At the foot of a drone's landing leg, a laminate tube of 25 mm with a 1 mm wall has to be joined to a plastic tee that holds the skid, so that the tee can be taken off and goes back square; 500 joints are needed a year. Measured from the tee's mouth, its clamping seat is 25 mm across and 28 mm deep, with two opposite keys, 3.9 mm wide, that stand 6.5 mm up from the floor at the wall; the tee is 31 mm across outside. The keys lie across the skid. The tube's upper end has a slot through both walls, 4.1 mm wide and in line with the skid, that sets the tube's angle on the drone. If one end of the skid lands first, the joint sees 27 N m of bending and 11 N m of twist, outdoors on grass and grit.

Clamping the thin tube itself would crush it and wear its end, so a metal end piece is bonded on for good, and the tee grips that. It is turned from 6061-T6; one milled slot is the only feature that isn't round.

The tube goes 32 mm into a 25.1 mm seat. Over that length, 11 N m of twist loads the glue with about 0.35 MPa. The collar outside is 28 mm, within the tee's 31.

The spigot is 25 mm across and 27 mm long in a seat of 28, so the shoulder meets the tee's mouth first and carries the landing. It has a 20 mm bore to save weight; 27 N m of bending still gives only about 30 MPa there, and 35 MPa in the collar.

A slot across its end, 4.1 mm wide and 6 mm deep, drops over both keys. The skid can then only sit square, and the twist doesn't depend on the clamp's friction alone.

CAD program (build123d, mm):

```python
"""Leg ferrule. Bonded on the leg tube, with its slot square to the tube's; its spigot is keyed and clamped in the tee. Zero is the shoulder."""

from build123d import *

LEAD_IN = 0.4
GLUE_GAP = 0.1
LEG_D = 25
LEG_SLOT = 4.1
LEG_SLOT_DEEP = 6
TEE_HIGH = 42
TEE_FLOOR = 14
FERRULE_D, FERRULE_COLLAR, FERRULE_SEAT = 28, 40, 32


def anticlockwise(points):
    area = sum(a[0] * b[1] - a[1] * b[0] for a, b in zip(points, points[1:] + points[:1]))
    return points if area > 0 else points[::-1]


DOWN = (0, 0, -1)
NORTH = (0, 1, 0)


def outline(points, plane=Plane.XY, radius=0):
    with BuildSketch(plane) as sketch:
        Polygon(*anticlockwise(points), align=None)
        if radius:
            fillet(sketch.vertices(), radius)
    return sketch.sketch


def turn(half_section, axis=Axis.Z, mode=Mode.ADD):
    """Revolves (radius, place along the axis) points."""
    plane = Plane.XZ if axis == Axis.Z else Plane((0, 0, 0), x_dir=NORTH, z_dir=DOWN)
    revolve(outline(half_section, plane), axis, mode=mode)


def block(x, y, z, mode=Mode.ADD):
    with Locations((min(x), min(y), min(z))):
        Box(abs(x[1] - x[0]), abs(y[1] - y[0]), abs(z[1] - z[0]), align=Align.MIN, mode=mode)


CUT = Mode.SUBTRACT
SPIGOT_END = TEE_FLOOR + 1 - TEE_HIGH
slotted = True

r, spigot, seat, floor = FERRULE_D / 2, LEG_D / 2, (LEG_D + GLUE_GAP) / 2, FERRULE_COLLAR - FERRULE_SEAT
end = SPIGOT_END
with BuildPart() as ferrule:
    turn([(10, end), (spigot - 0.6, end), (spigot, end + 0.6), (spigot, 0), (r, 0), (r, FERRULE_COLLAR - 0.5), (r - 0.5, FERRULE_COLLAR),
          (seat + LEAD_IN, FERRULE_COLLAR), (seat, FERRULE_COLLAR - LEAD_IN), (seat, floor), (10, floor)])
    if slotted:
        block((-r, r), (-LEG_SLOT / 2, LEG_SLOT / 2), (end, end + LEG_SLOT_DEEP), CUT)

result = ferrule.part
```
